Instruments must not touch bare plywood or steel at the front of a case's lid. Please design the cushion for that wall. Sizes are from the lid's outer top face and the middle of its width.

The wall's inner face is flat. The edge profiles leave room from 8.5 mm down and for 206.5 mm to each side, but their fins lie on the wall down to 18 mm and from 197 mm outward, 1.8 mm proud. The lid's rim begins at 38.5 mm. Two steel latch pockets, 55 mm wide and centred 132 mm to each side, come up from the lid joint at 55.5 mm to within 30.5 mm of the top; they stand 5.8 mm in from the wall, their rivet ends 6.4 mm. Rivet ends and washers stand up to 1.5 mm proud of the wall. You may take up to 8 mm of the lid's depth.

Contents of 10 kg may slide against it: 100 N. Dry indoor use, 10,000 a year.

A flat sheet of foam is enough for the plywood, but not for the latch pockets. It is cut with a steel-rule die and glued to the wall. Foam 6 mm thick comes just past the backs of the latch pockets, at 5.8 mm; only their rivet ends stand 0.4 mm past it. By itself the sheet would leave that steel bare to the instruments, so a piece of self-adhesive felt, 59.8 x 26.9 mm and 1.5 mm thick, covers the back of each pocket. It is stuck on when the sheet is in place, laps 2 mm onto the foam round the notch and ends 0.5 mm short of the joint, so that the lid closes freely. Below the sheet its side edges are pressed down round the pocket's sides. It reaches 7.5 mm in from the wall where it lies on the foam, and 7.9 mm over the rivet ends, within the 8 mm allowed. The foam gives way over the profiles' fins and the wall's rivet ends, so it needs no steps or holes for them.

The sheet is 413 mm wide and 29 mm high. It fills the wall from the top profile to 1 mm short of the rim, so a sheet cut slightly large does not ride up on it. Two notches in the edge nearest the joint clear the pockets. Each is 55.8 mm wide and 7.4 mm deep, with 0.4 mm of room around the steel and 6.4 mm corner radii, which a bent steel rule follows easily. Above the notches 21.6 mm of foam remains, so the sheet stays in one piece while it is handled.

The part in FreeCAD (millimetres):

```python
"""Lid front lining, drawn upside down: y runs down from the lid's outer top face, and the glued face lies at z = 0."""

import FreeCAD as App
import Part
from FreeCAD import Vector

WIDTH, HEIGHT, SEAM = 430, 240, 184.5  # over the corner caps; height of the lid joint
LID_HIGH = HEIGHT - SEAM
T = 1  # sheet of the corner caps and latch pockets
SLACK = 0.4
WALL = 1.5
SLOT = 4.5
CHANNEL = SLOT + 2 * WALL
INSIDE = T + CHANNEL
RIM_INNER = 17
LINING = 6
LATCH_X = 132
POCKET_W = 53
POCKET_H = 48
POCKET_R = 5
NOTCH_W, NOTCH_H, NOTCH_R = POCKET_W + 2 * (T + SLACK), POCKET_H + 2 * (T + SLACK), POCKET_R + T + SLACK
LATCHES_X = (-LATCH_X, LATCH_X)
FELT_T, LAP = 1.5, 2  # felt over the latch pockets, and how far it laps onto the foam

wide = WIDTH - 2 * INSIDE
y0, y1 = INSIDE, LID_HIGH - RIM_INNER - 1

result = Part.makeBox(wide, y1 - y0, LINING, Vector(-wide / 2, y0, -LINING))

# the latches' notches, at the height of the lid joint
notch = Part.makeBox(NOTCH_W, NOTCH_H, LINING, Vector(-NOTCH_W / 2, -NOTCH_H / 2, -LINING))
notch = notch.makeFillet(NOTCH_R, [e for e in notch.Edges if e.BoundBox.ZLength > LINING / 2])
for x in LATCHES_X:
    result = result.cut(notch.translated(Vector(x, LID_HIGH, 0)))

# the felt over the pockets, drawn flat; it ends just short of the lid joint
felt_y0, felt_y1 = LID_HIGH - NOTCH_H / 2 - LAP, LID_HIGH - 0.5
felt_w = NOTCH_W + 2 * LAP
felt = Part.makeBox(felt_w, felt_y1 - felt_y0, FELT_T, Vector(-felt_w / 2, felt_y0, -LINING - FELT_T))
for x in LATCHES_X:
    result = result.fuse(felt.translated(Vector(x, 0, 0)))

Part.show(result)
```
